We need the base of an outdoor sun tracker, 300 a year. Heights are from the undersides of its feet; angles start at one leg.

- Ground: three M8 anchors on a 381 mm circle, at 0, 120 and 240 degrees, each drawn to 5 kN over shims.
- Levelling: three M10 screws on a 448 mm circle, at the same angles.
- Head: an 80 mm steel hub sits at 170 mm. It has a 50 mm bore for centring, four M6 threads from below on a 65 mm circle starting at 0, and a 3 mm dowel at radius 32.5, 45 degrees.
- Bubble level: 36 mm flange, three M2.5 screws on a 29 mm circle, 140 mm out along the leg at 0.

The head and arm weigh about 13 kg. A further 7 kg hang 231 mm off centre, and the drive turns with up to 34 Nm. Nothing may reach beyond 275 mm radius. Rain, sun, -40 to +50 degrees C.

The base must stay level while its anchors pull, so bending stiffness matters more than strength. I sand cast it in A356, heat treat it to T6, mill the seats and powder coat it. Casting gives three spreading legs and a column in one piece.

The legs are solid, because an anchor 33.5 mm inside its levelling screw bends them if the shims leave a gap. They arch underneath, so only the feet, 42 mm wide and 20 mm thick, come near the ground. Their tips end at 245 mm.

The column is cored: 45 mm outside, 31 mm inside. The payload's 69 N x 231 mm = 16 Nm gives 16,000 / 6,900 = 2.3 MPa there.

On top, a 3 mm high spigot centres the hub. The flange's underside stands 1 mm proud outside a 54 mm circle, so that a cutter can face the M6 heads' seats without touching the cast skin. The level sits in a milled 38 mm recess. Leg sides have 1.5 degrees of draft.

The part in CadQuery (millimetres):

```python
"""Tripod. A356-T6. It is levelled on its three M10 screws; then the gap under each anchor must be packed with shims, to 0.05, before the nut is drawn to 8 Nm (5 kN).

The anchor clamps the foot straight onto the shims. Closing the last 0.05 puts 0.7 kN on the levelling screw and 11 MPa into the leg."""

import math
import cadquery as cq

PITCH = {2: 0.4, 2.5: 0.45, 3: 0.5, 4: 0.7, 5: 0.8, 6: 1, 10: 1.5, 12: 1, 20: 1.5}
CLEAR = {2: 2.4, 2.5: 2.9, 3: 3.4, 4: 4.5, 5: 5.5, 6: 6.6, 8: 9}
THREAD_DEPTH = {2: 4.5, 2.5: 7, 3: 8, 4: 10, 5: 10}
FIT = 0.05  # play of a spigot in its bore
LEAD = 0.5  # lead-in chamfer
DOWEL = 3
DOWEL_DEPTH = 4.5


def polar(radius, angle):
    return radius * math.cos(math.radians(angle)), radius * math.sin(math.radians(angle))


def ring(diameter, count):
    return [polar(diameter / 2, k * 360 / count) for k in range(count)]


def turn(points, angle):
    c, s = polar(1, angle)
    return [(x * c - y * s, x * s + y * c) for x, y in points]


FOOT_WIDTH, FOOT_HEIGHT, FOOT_FROM, FOOT_CENTRE = 42, 20, 174, 224
CROTCH, CROTCH_R, ANKLE_R, LEG_EDGE_R, LEG_DRAFT = 42, 14, 60, 3, 1.5
LEG_ROOT_TOP, LEG_ROOT_UNDER, ROOT_BLEND_R = 45, 22, 8
CONE_D, COLUMN_D, COLUMN_FROM, COLUMN_BLEND_R = 78, 45, 110, 60
COLUMN_BORE, CONE_BORE, CONE_BORE_FROM = 31, 60, 40  # the column is cored; the legs are solid, since the anchors bend them over the levelling screws
FLANGE_D, FLANGE_FROM, TRIPOD_TOP = 80, 160, 170
TRIPOD_SPIGOT_H = 3
HEAD_SEAT_D, HEAD_SEAT_STEP = 54, 1  # outside this circle the flange's underside stands proud of the cast skin, and is milled to seat the screws' heads
LEGS = (0, 120, 240)
ANCHORS, LEVELLERS = ring(381, 3), ring(2 * FOOT_CENTRE, 3)
HUB_SCREWS, HUB_DOWEL = ring(65, 4), polar(32.5, 45)
LEVEL_AT, LEVEL_SEAT, LEVEL_SEAT_D, LEVEL_PAD = 140, 24, 38, 9
LEVEL_SCREWS = ring(29, 3)
CAST_R = 3
HUB_BORE = 50


def round_piece(*steps):
    """A round piece, from the (diameter, z) corners of half its section. A third size chamfers the corner; a negative one rounds it."""
    points = [(step[0] / 2, step[1]) for step in steps]
    section = cq.Sketch().polygon(points + points[:1])
    for d, z, size in (step for step in steps if len(step) == 3):
        corner = section.reset().vertices(cq.selectors.NearestToPointSelector((d / 2, z, 0)))
        section = corner.chamfer(size) if size > 0 else corner.fillet(-size)
    return cq.Workplane("XZ").placeSketch(section.reset()).revolve(360, (0, 0, 0), (0, 1, 0))


def hole(z, places, d, depth):
    return cq.Workplane("XY", origin=(0, 0, z)).pushPoints(places).circle(d / 2).extrude(-depth)


def tapped(z, places, d):
    depth = THREAD_DEPTH[d]
    return hole(z, places, d, depth).union(hole(z, places, d - PITCH[d], depth + 1.6 * PITCH[d]))


def reamed(z, places, d, depth):
    return hole(z, places, d, depth).union(hole(z, places, d - 0.2, depth + 0.6))


def from_centre(face):
    return sorted(face.Vertices(), key=lambda v: v.Center().Length)


def leg_plan():
    half = FOOT_WIDTH / 2
    outline = cq.Workplane("XY").moveTo(*polar(CROTCH, -60))
    for angle in LEGS:
        right = turn([(FOOT_FROM, -half), (FOOT_CENTRE, -half)], angle)
        left = turn([(FOOT_CENTRE, half), (FOOT_FROM, half), polar(CROTCH, 60)], angle)
        outline = (
            outline.lineTo(*right[0])
            .lineTo(*right[1])
            .threePointArc(polar(FOOT_CENTRE + half, angle), left[0])
            .lineTo(*left[1])
            .lineTo(*left[2])
        )
    plan = cq.Face.makeFromWires(outline.close().val())
    plan = plan.fillet2D(3 * ANKLE_R, from_centre(plan)[3:9])
    return plan.fillet2D(CROTCH_R, from_centre(plan)[:3])


def tripod_outside():
    """The tripod before its underside is hollowed."""
    span, waist, cone = 2 * FOOT_CENTRE + 2 * FOOT_WIDTH, (LEG_ROOT_TOP + COLUMN_FROM) / 2, (CONE_D + COLUMN_D) / 2
    skin, spigot_d = FLANGE_FROM + HEAD_SEAT_STEP, HUB_BORE - FIT
    legs = (
        cq.Workplane(obj=leg_plan())
        .extrude(2 * LEG_ROOT_TOP, taper=LEG_DRAFT)
        .intersect(round_piece(
            (0, 0), (span, 0), (span, FOOT_HEIGHT), (2 * FOOT_FROM, FOOT_HEIGHT, -ANKLE_R),
            (CONE_D, LEG_ROOT_TOP, -ROOT_BLEND_R), (cone, waist), (0, waist),
        ))
    )
    legs = (
        legs.faces()
        .filter(lambda f: abs(f.normalAt().z) < 0.1)
        .edges()
        .filter(lambda e: e.BoundingBox().zmin > FOOT_HEIGHT - 1)
        .fillet(LEG_EDGE_R)
    )
    column = round_piece(
        (0, waist), (cone, waist), (COLUMN_D, COLUMN_FROM, -COLUMN_BLEND_R), (COLUMN_D, skin, -CAST_R),
        (HEAD_SEAT_D - 2 * HEAD_SEAT_STEP, skin), (HEAD_SEAT_D, FLANGE_FROM), (FLANGE_D, FLANGE_FROM),
        (FLANGE_D, TRIPOD_TOP), (spigot_d, TRIPOD_TOP),
        (spigot_d, TRIPOD_TOP + TRIPOD_SPIGOT_H, LEAD), (0, TRIPOD_TOP + TRIPOD_SPIGOT_H),
    )
    pad = cq.Solid.makeCone(
        LEVEL_SEAT_D / 2 - 0.5, LEVEL_SEAT_D / 2 - 1, LEVEL_PAD, cq.Vector(LEVEL_AT, 0, LEVEL_SEAT - LEVEL_PAD)
    )
    return legs.union(column).union(cq.Workplane(obj=pad))


def tripod_hollow():
    """The arch under the legs and the bore of the column."""
    return round_piece(
        (0, 0), (2 * FOOT_FROM, 0), (2 * CROTCH, LEG_ROOT_UNDER), (CONE_BORE, LEG_ROOT_UNDER),
        (CONE_BORE, CONE_BORE_FROM), (COLUMN_BORE, COLUMN_FROM), (COLUMN_BORE, TRIPOD_TOP + 20), (0, TRIPOD_TOP + 20),
    )


result = (
    tripod_outside()
    .cut(tripod_hollow())
    .cut(hole(LEG_ROOT_TOP, [(LEVEL_AT, 0)], LEVEL_SEAT_D, LEG_ROOT_TOP - LEVEL_SEAT))
    .cut(tapped(LEVEL_SEAT, [(LEVEL_AT + x, y) for x, y in LEVEL_SCREWS], 2.5))
    .cut(hole(FOOT_HEIGHT, ANCHORS, CLEAR[8], FOOT_HEIGHT))  # M8 anchors on a 381 mm circle
    .cut(hole(FOOT_HEIGHT, LEVELLERS, 10, FOOT_HEIGHT))
    .cut(hole(TRIPOD_TOP, HUB_SCREWS, CLEAR[6], TRIPOD_TOP - FLANGE_FROM))
    .cut(reamed(TRIPOD_TOP, [HUB_DOWEL], DOWEL, DOWEL_DEPTH))
)
```
